- Sliding seat at the front of a track tensioner's recoil spring; it links spring and idler fork.
- Datum: the face on which the spring bears; forward is positive.
- Spring: 120 outside, 72 inside, force 22.4 kN at rest and 32.6 kN after 20 of recoil.
- Rod through the middle: journal 25.7 in diameter, ending in a shoulder at +15. At −30 a 45° cone leads up to a 32 mm stem; it ends the recoil, with 35.3 kN in all at a kerb.
- An M20 nut, 30 across flats and 18 high, tightens a 37 x 3 washer on the shoulder. It winds the spring up during assembly and must be reached from the front.
- Fork plate at +70, with holes for two M10 screws 62 apart.
- The block passes through a 132 mm opening.
- Mud; 400 a year.

Everything here but two threaded holes is concentric, so it is turned from C45 bar and blackened.

The spring sits on a flange 108 in diameter and 15 thick, centred by a 70 mm boss that reaches 10 into the coil. A 26 mm bore slides on the rod with 0.3 of play. Its rear mouth has a 3 x 45° cone. While the spring is wound up, this leads the block from the thread onto the journal; in service it meets the rod's cone after 20 and stops the stroke before the spring closes.

Ahead of the flange the body is an 82 mm sleeve with a 44 mm pocket, wide enough for the washer and a socket on the nut. At rest the washer holds 22.4 kN on about 500 mm², an average of 45 MPa. The sleeve's rim carries the push from the fork. Two M10 threads, 18 deep, fit in its 19 mm wall.

CAD program (CadQuery, mm):

```python
"""Spring block. Seats the spring and slides on the rod; the nut inside it holds the preload, and the yoke is bolted to its rim."""

import cadquery as cq

SIDES = (-1, 1)  # left, right
THREADS = {6: (1, 5, 6.6), 8: (1.25, 6.8, 9), 10: (1.5, 8.5, 11), 12: (1.75, 10.2, 13)}
YOKE_BOLTS = 62
SEAT_D = 108
SEAT_T = 15
BOSS_D = 70
BOSS_L = 10
BLOCK_D, BLOCK_L, BLOCK_THREAD, NUT_POCKET_D = 82, 70, 18, 44  # a socket reaches the nut inside the block
STEM_D = 32
JOURNAL_D = 26
BLOCK_LEAD = (STEM_D - JOURNAL_D) / 2  # as the spring is wound up, this cone leads the block from the thread onto the journal


def drill_depth(d, thread):
    return thread + 3 * THREADS[d][0]


YOKE_HOLES = [(way * YOKE_BOLTS / 2, 0) for way in SIDES]

# half the section: up the outside, then down the inside
block = (
    cq.Workplane("XZ")
    .moveTo(JOURNAL_D / 2 + BLOCK_LEAD, -BOSS_L)
    .lineTo(BOSS_D / 2 - 2, -BOSS_L)
    .lineTo(BOSS_D / 2, -BOSS_L + 2)
    .lineTo(BOSS_D / 2, 0)
    .lineTo(SEAT_D / 2 - 1, 0)
    .lineTo(SEAT_D / 2, 1)
    .lineTo(SEAT_D / 2, SEAT_T - 1)
    .lineTo(SEAT_D / 2 - 1, SEAT_T)
    .lineTo(BLOCK_D / 2 + 2, SEAT_T)
    .tangentArcPoint((BLOCK_D / 2, SEAT_T + 2), relative=False)
    .lineTo(BLOCK_D / 2, BLOCK_L - 1)
    .lineTo(BLOCK_D / 2 - 1, BLOCK_L)
    .lineTo(NUT_POCKET_D / 2 + 1, BLOCK_L)
    .lineTo(NUT_POCKET_D / 2, BLOCK_L - 1)
    .lineTo(NUT_POCKET_D / 2, SEAT_T + 1)
    .tangentArcPoint((NUT_POCKET_D / 2 - 1, SEAT_T), relative=False)
    .lineTo(JOURNAL_D / 2 + 0.5, SEAT_T)
    .lineTo(JOURNAL_D / 2, SEAT_T - 0.5)
    .lineTo(JOURNAL_D / 2, -BOSS_L + BLOCK_LEAD)
    .close()
    .revolve(360, (0, 0), (0, 1))
)

# blind tapped holes for the yoke, each with its core drilled deeper than the thread
block = (
    block.copyWorkplane(cq.Workplane("XY", origin=(0, 0, BLOCK_L)))
    .pushPoints(YOKE_HOLES)
    .cboreHole(THREADS[10][1], 10, BLOCK_THREAD, depth=drill_depth(10, BLOCK_THREAD))
)

result = block
```
